This turning output of a robot joint links the gear to the next arm section, passing 202 N m of torque and up to 205 N m of tilt. From its outer face as z = 0, the next section enters with a ring-shaped spigot of 88 mm bore, 102 mm outside and 12 mm length, with ten radial M4 threads at z = 6.8 mm under a rubber band 7.8 mm wide and a dowel at 47.5 mm radius. The gear's ring seats at z = 18.5 mm with an 85 mm outside and sixteen M4 threads on a 77 mm circle; a 47 × 7 mm bearing for the motor shaft ends flush with that plane over a 1 mm spring, and must run true within 0.02 mm. A 23 mm wire tube is held in the centre, the fixed housing's 110 mm bore surrounds the inner end and needs a splash seal, and 1,500 are made yearly.

The bearing seat and the gear's pilot must be concentric. Both face the same way, so they can be turned in one setting, and that makes this a turned part. I choose 7075-T6, whose harder surface suits seats and countersinks that are taken apart for repair.

A 6 mm web carries the torque. Tilt pulls the worst gear screw with 4 × 205 / (16 × 0.077) = 670 N, well within an M4. In front of the web a ring-shaped pocket takes the spigot, and the hub inside it holds the bearing seat and grips the wire tube over 12.5 mm.

The 4.5 mm wall between pocket and band groove takes the countersunk heads. The inner end is 109 mm across, 0.5 mm clear of the housing all round, with a groove for a 2 mm quad ring. A smaller O-ring groove seals against the gear. One drilled dot in the outer rim marks the joint's zero.

The part in CadQuery (millimetres):

```python
"""Large output flange."""

from math import radians, tan
import cadquery as cq

GEAR_FIT = 0.01  # on the pilots that centre the wave generator, which may run out by 0.02
SEAM_DRAW = 0.1  # a seam's threads lie this much nearer the shoulder than their countersinks
LEAD = 0.5  # lead-in chamfer
EDGE = 0.3
CLEAR = {2: 2.4, 3: 3.4, 4: 4.5, 6: 6.6, 10: 11}
SUNK_HEAD = {3: 5.6, 4: 7.5}  # DIN 965
DOWEL = 3
ZERO_MARK = (1.5, 1)  # a drilled dot in each bright ring: diameter, depth
BEARING_WIDTH = 7
WAVE_GAP = 1
O_RING_CORD = 1
O_RING_GROOVE = (1.5, 0.8)
SEAL_GROOVE = (2.4, 1.3)
SEAL_GAP = 0.5

# Origin: middle of the output face; +z toward the cap, +x toward the side port
barrel = 118  # diameter of housing
ring, band, groove, spigot = 3, 7.8, 111, 102  # seam: widths of bright ring and band; groove and spigot diameters
spigot_length = 12
port_bore = 88
screw = 4
seam_screws = 10
web = 6
gear = 110  # diameter of the hat-type strain wave gear
spline = (85, 77)  # its rigid ring: diameter, screw circle
cup = 64
bearing = 47  # outside
tube = 23

seam_z = ring + band / 2
socket = spigot_length + 0.5
dowel_r = (spigot + port_bore) / 4
gear_z = socket + web
seal_bore = gear - 2 * (SEAL_GAP + SEAL_GROOVE[1])
seal_z = gear_z - 2.7
o_ring = cup + 2

OUTPUT_SCREWS = 16
HUB_Z = -2
HUB_WALL = 3
PILOT_HEIGHT = 1.5

seat, hub, pilot, nose = (bearing + GEAR_FIT) / 2, bearing / 2 + 3.5, spline[0] / 2, gear / 2 - SEAL_GAP
floor, boss = gear_z - BEARING_WIDTH - WAVE_GAP, tube / 2 + HUB_WALL
pilot_top = gear_z + PILOT_HEIGHT

flange = (
    cq.Workplane("XZ")
    .polyline([
        (tube / 2, HUB_Z), (boss - LEAD, HUB_Z), (boss, HUB_Z + LEAD), (boss, 0),
        (hub, 0), (hub, socket), (spigot / 2, socket), (spigot / 2, LEAD), (spigot / 2 + LEAD, 0),
        (barrel / 2 - EDGE, 0), (barrel / 2, EDGE), (barrel / 2, ring), (groove / 2, ring), (groove / 2, ring + band),
        (nose, ring + band), (nose, gear_z - LEAD), (nose - LEAD, gear_z), (pilot + 2, gear_z), (pilot + 2, pilot_top),
        (pilot + EDGE, pilot_top), (pilot, pilot_top - EDGE), (pilot, gear_z),
        (seat + LEAD, gear_z), (seat, gear_z - LEAD), (seat, floor),
        (tube / 2 + EDGE, floor), (tube / 2, floor - EDGE),
    ])
    .close()
    .revolve(360, (0, 0, 0), (0, 1, 0))
)

# O-ring groove in the gear's face
middle = o_ring + O_RING_CORD
flange = flange.cut(
    cq.Workplane("XY", origin=(0, 0, gear_z - O_RING_GROOVE[1]))
    .circle((middle + O_RING_GROOVE[0]) / 2)
    .circle((middle - O_RING_GROOVE[0]) / 2)
    .extrude(O_RING_GROOVE[1])
)

# Seal groove around the nose
flange = flange.cut(
    cq.Workplane("XY", origin=(0, 0, seal_z - SEAL_GROOVE[0] / 2))
    .circle(barrel / 2)
    .circle(seal_bore / 2)
    .extrude(SEAL_GROOVE[0])
)

# Countersunk seam screws, from the groove inward
r = CLEAR[screw] / 2
sink = SUNK_HEAD[screw] / 2 + SEAM_DRAW
depth = (groove - spigot) / 2 + 0.5
seam_hole = (
    cq.Workplane("XZ", origin=(groove / 2, 0, seam_z))
    .polyline([(1, 0), (1, sink + 1), (r - sink, r), (-depth, r), (-depth, 0)])
    .close()
    .revolve(360, (0, 0, 0), (1, 0, 0))
)
for k in range(seam_screws):
    flange = flange.cut(seam_hole.rotate((0, 0, 0), (0, 0, 1), (k + 0.5) * 360 / seam_screws))

# Dowel hole and output screws, through the web
flange = flange.cut(
    cq.Workplane("XY", origin=(0, 0, socket))
    .moveTo(dowel_r, 0)
    .circle((DOWEL + 0.1) / 2)
    .extrude(web)
)
flange = flange.cut(
    cq.Workplane("XY", origin=(0, 0, socket))
    .polarArray(spline[1] / 2, 0, 360, OUTPUT_SCREWS)
    .circle(CLEAR[screw] / 2)
    .extrude(web)
)

# Zero mark in the bright ring
dot_r, dot_depth = ZERO_MARK[0] / 2, ZERO_MARK[1]
flange = flange.cut(
    cq.Workplane("XZ", origin=(barrel / 2, 0, ring / 2))
    .polyline([(0.01, 0), (0.01, dot_r), (-dot_depth, dot_r), (-dot_depth - dot_r / tan(radians(59)), 0)])
    .close()
    .revolve(360, (0, 0, 0), (1, 0, 0))
)

result = flange
```
